Two gas valves hang in a row from one pipe thread in a plasma cleaner's door, and turning the lever or tugging the gas line could unscrew them. This part stops the outer valve from moving up or down. Datum: the door's inner face, at the height of the pipe thread.

- Door edge: two M4 threads, 9.5 from the datum face, 12 above and 12 below the thread's height. Spacers 10 across and 5 long stand on them.
- Valve body: a bar 19 square, running away from the door's edge, 35 to 54 from the datum face. Its middle lies 22.5 beyond that edge, and the pipe thread's axis 38 inside it.
- Pipe joints end where they will: the body may sit 5.2 nearer to the door or farther out.
- It must go on after both valves are tight.
- Force: 100 N up or down at the body's middle.
- Wiped with alcohol; 300 a year.

The body's height is known but its distance from the door isn't, so the part is an open fork: tight in one direction and free in the other. It slides on from the door's inner side once the pipe joints are made.

It is a flat piece of 304, 2.5 thick, laser cut and passivated, with no bends and no coating to wear off. The slot is 19.2 wide, 0.1 clear on each side of the bar. Its floor lies 7.5 behind the bar's nominal place, or 6 clear of the corner radii, which covers the 5.2 stray. The prongs reach 54 from the door's inner face, level with the bar's front.

At 40 wide, each prong is 10.4 deep. The force acts 60.5 from the pipe thread's axis and the fork holds the body 44.25 from it, so if the thread itself resists nothing, a prong takes 100 x 60.5 / 44.25 = 137 N. With the body farthest out, this acts 22 from the slot's floor: 3,014 / 45 = 67 MPa, about a third of 304's yield strength. Two 4.5 holes, 24 apart, take the screws through the spacers.

The model, in CadQuery:

```python
"""Valve fork. Holds the metering body to the door's edge, so that neither lever nor gas line can turn the pipe threads. x runs out from the door's inner face."""

import cadquery as cq

CLEAR = {3: 3.4, 4: 4.5}
NPT_ENGAGED = 7
CUT_PLAY = 0.2  # round a unit that stands in a laser-cut opening
DOOR, DOOR_T, DOOR_X = 190, 19, 118  # DOOR_X is its inner face
DOOR_FACE = DOOR_X + DOOR_T
NIPPLE_HEX = 4
NIPPLE_THREAD = 9
NIPPLE_GAP = NIPPLE_HEX + 2 * (NIPPLE_THREAD - NPT_ENGAGED)
VALVE_W = 19
VALVE_BELOW = 17.5
VALVE_X = DOOR_FACE + NIPPLE_GAP + VALVE_BELOW
FORK_T, FORK_W, FORK_R, FORK_SCREWS = 2.5, 40, 3, [(DOOR / 2, v, DOOR_T / 2) for v in (-12, 12)]
FORK_SPARE = 6

reach = VALVE_X + VALVE_W / 2 - DOOR_X

opening = (
    cq.Workplane("XY")
    .center(reach, 0)
    .rect(2 * (VALVE_W + FORK_SPARE) + FORK_R, VALVE_W + CUT_PLAY)
    .extrude(FORK_T)
    .edges("|Z")
    .fillet(FORK_R / 2)
)

fork = (
    cq.Workplane("XY")
    .box(reach, FORK_W, FORK_T, centered=(False, True, False))
    .edges("|Z")
    .fillet(FORK_R)
    .cut(opening)
    .faces(">Z")
    .workplane(origin=(0, 0, 0))
    .pushPoints([(z, v) for _, v, z in FORK_SCREWS])
    .hole(CLEAR[4])
)

result = fork
```
